- Carries two hand switches beside the boom of a walk-behind robot, just under its handlebar.
- Datum: the bracket's outer top corner; x towards the boom, y forward, z up.
- Boom: Ø30 steel tube along y, axis at x = 62, z = −7.
- Handlebar: Ø28 steel tube along x, axis at y = 32, resting on z = 0.
- Run switch: hangs on the outer side, facing −x, with two M4 screws at y = ±9, z = −22. Its body is 32 wide.
- Release switch: 66 × 76 foot on z = 0, centred at x = −19, y = 88. Two M4 screws from below, 18 either side of centre along y. Its hand lever stands up at x = −12, y = 60, with its tip at z = 81.
- A hand may push either switch with 50 N.
- Outdoor damp; 100 a year.

One switch faces sideways and one faces up, so a single fold serves both. The blank is 3 mm S235, laser cut and bent once, with a 34 mm leg for the run switch. Clinch nuts in the leg let that switch be changed from outside.

The flat part passes under the handlebar and meets the boom's side, so it can be welded to both tubes. It runs 30 mm further back along the boom as a tapering gusset, which lengthens that weld.

Ahead of the handlebar an arm slants outwards to the release switch. Its narrowest place is about 17 mm wide, measured square across the slant, and 37 mm along the arm from the switch's middle. There 50 N down on the middle gives 1,850/(17 × 9/6) = 73 MPa in bending, plus some twist because the switch sits to one side. A level push on the lever's tip, 82.5 mm above the middle of the sheet, is worse: 4,125/(17 × 9/6) = 162 MPa. S235 yields at 235 MPa, so the arm holds. Powder coat goes on with the boom.

CAD program (FreeCAD, mm):

```python
"""Switch bracket. Lies under the handlebar and against the boom; the origin is on its outer corner."""

import math
import FreeCAD as App
import Part
from FreeCAD import Vector

CLEAR = {3: 3.4, 4: 4.5, 5: 5.5, 6: 6.6, 8: 9, 10: 11}  # clearance holes, ISO 273 medium
CLINCH = {3: (4.2, 6.3, 1.5), 4: (5.4, 7.9, 2), 5: (6.4, 8.7, 2), 6: (8.7, 11, 4)}  # self-clinching nuts: hole, body, height
WALL_UNIT_SCREWS = (-18, 18)  # the release switch's screws, one behind the other along y
BOOM_D = 30
BOOM_H = 304
HANDLE_D = 28
HANDLE_Y = 162
HANDLE_COPE = 8
HANDLE_Z = BOOM_H + BOOM_D / 2 + HANDLE_D / 2 - HANDLE_COPE
BRACKET_T = 3
SWITCH_X, SWITCH_Y, SWITCH, SWITCH_SCREWS, SWITCH_SCREW_Z = -62, 130, (44, 32, 40), (-9, 9), -22
SWITCH_Z = HANDLE_Z - HANDLE_D / 2
GUSSET = (30, 12, 28)  # the bracket runs back along the boom: long, and wide at its tip and its root
RELEASE_AT = (-81, 218)
RELEASE_SEAT = 9
X, Y, Z = Vector(1, 0, 0), Vector(0, 1, 0), Vector(0, 0, 1)


def outline(radius, *corners):
    """A polygon with round corners; a corner's third number is a radius of its own."""
    points = [Vector(c[0], c[1], 0) for c in corners]
    arcs, ends = [], []
    for i, p in enumerate(points):
        r = corners[i][2] if len(corners[i]) > 2 else radius
        if not r:
            arcs.append(None)
            ends.append((p, p))
            continue
        a = (points[i - 1] - p).normalize()
        b = (points[(i + 1) % len(points)] - p).normalize()
        half = a.getAngle(b) / 2
        start, end = p + a * (r / math.tan(half)), p + b * (r / math.tan(half))
        middle = p + (a + b).normalize() * (r / math.sin(half) - r)
        arcs.append(Part.Arc(start, middle, end).toShape())
        ends.append((start, end))
    edges = []
    for i, arc in enumerate(arcs):
        edges.append(Part.LineSegment(ends[i - 1][1], ends[i][0]).toShape())
        if arc:
            edges.append(arc)
    return Part.Face(Part.Wire(edges))


reach, ahead = -SWITCH_X - math.sqrt((BOOM_D / 2) ** 2 - (SWITCH_Z - BRACKET_T - BOOM_H) ** 2), HANDLE_Y - SWITCH_Y + HANDLE_D / 2
rear, flat, (long, tip, root) = -SWITCH[1] / 2 - 2, 2 * BRACKET_T, GUSSET
screws = [(RELEASE_AT[0] - SWITCH_X, RELEASE_AT[1] - SWITCH_Y + k) for k in WALL_UNIT_SCREWS]
(x, near), (_, far) = screws

# folded sheet, bent to an inside radius of its own thickness
drop = -SWITCH[2] + 6
section = outline(0, (reach, 0), (0, 0, flat), (0, drop), (BRACKET_T, drop),
                  (BRACKET_T, -BRACKET_T, BRACKET_T), (reach, -BRACKET_T))
section.Placement = App.Placement(Vector(0, rear, 0), App.Rotation(X, 90))
sheet = section.extrude(Y * (ahead - rear))

# gusset, and the release switch's seat
gusset = outline(0, (reach - root, rear), (reach - tip, rear - long, 4), (reach, rear - long), (reach, rear))
seat = outline(RELEASE_SEAT - 1, (flat, ahead, 0), (reach - tip, ahead, 0), (x + RELEASE_SEAT, far + RELEASE_SEAT), (x - RELEASE_SEAT, far + RELEASE_SEAT),
               (x - RELEASE_SEAT, near - RELEASE_SEAT), (flat, near - RELEASE_SEAT, 3))
bracket = sheet.multiFuse([face.extrude(Z * -BRACKET_T) for face in (gusset, seat)]).removeSplitter()

holes = [Part.makeCylinder(CLEAR[4] / 2, BRACKET_T + 2, Vector(sx, sy, -BRACKET_T - 1), Z) for sx, sy in screws]
holes += [Part.makeCylinder(CLINCH[4][0] / 2, BRACKET_T + 2, Vector(-1, y, SWITCH_SCREW_Z), X) for y in SWITCH_SCREWS]
for hole in holes:
    bracket = bracket.cut(hole)

result = bracket
Part.show(result)
```
